This post stands between the lower and upper front beams of a machine frame that leans back 20 degrees. Six go into each machine, 150 a year.

The two beams are parallel, both 101.6 mm deep from front to back, and their facing sides are 2,151.8 mm apart. The post runs square between them, with its front flush with theirs. Six table bearers, each 76.2 mm high, are welded across its front, centred 82, 562, 1,042, 1,162, 1,642 and 2,122 mm above its lower end.

It takes up to 3.6 kN along its length from a gantry guide. A grooving tool pushes on the table with about 200 N, and the post may give no more than 0.1 mm under that, even if it takes all of it at mid-height. Three of the six also have struts behind; design for those without.

Stiffness at mid-height decides the section. I take 101.6 mm square tube with a 5 mm wall, I = 2.85e6 mm⁴ with its rounded corners. As a simple beam between the two front beams it gives 200 x 2,152³ / (48 x 210,000 x 2.85e6) = 0.07 mm, inside the 0.1 mm allowed.

The 3.6 kN along the post is minor: over 1,870 mm² it makes 1.9 MPa.

The tube is as deep as the beams, so with its front flush its back is flush too. All six bearers then land on one flat plane. Both ends are sawn square, since the post stands at right angles to the beams, and the length is the full 2,151.8 mm gap. S235 welds readily. There are no holes, and paint goes on after welding.

The model, in FreeCAD:

```python
"""Sloping post."""

import FreeCAD as App
import Part
from FreeCAD import Vector

QUARTER = 6.35
POST = 101.6
POST_TUBE = (POST, POST, 5)  # width, height, wall
BEAM_TUBE = (203.2, POST, QUARTER)
BOTTOM_V, TOP_V = -205, 2150  # lower edges of the two front beams


def rounded_bar(length, width, height, radius):
    """Solid bar along x from 0, centred on the axis, with rounded long edges."""
    bar = Part.makeBox(length, width, height, Vector(0, -width / 2, -height / 2))
    long_edges = [e for e in bar.Edges if abs(e.CenterOfMass.x - length / 2) < 1e-3]
    return bar.makeFillet(radius, long_edges)


def tube(section, length):
    """Box section along x from 0."""
    width, height, wall = section
    outer = rounded_bar(length, width, height, 2 * wall)
    inner = rounded_bar(length, width - 2 * wall, height - 2 * wall, wall)
    return outer.cut(inner)


POST_V = BOTTOM_V + BEAM_TUBE[0]

result = tube(POST_TUBE, TOP_V - POST_V)
Part.show(result)
```
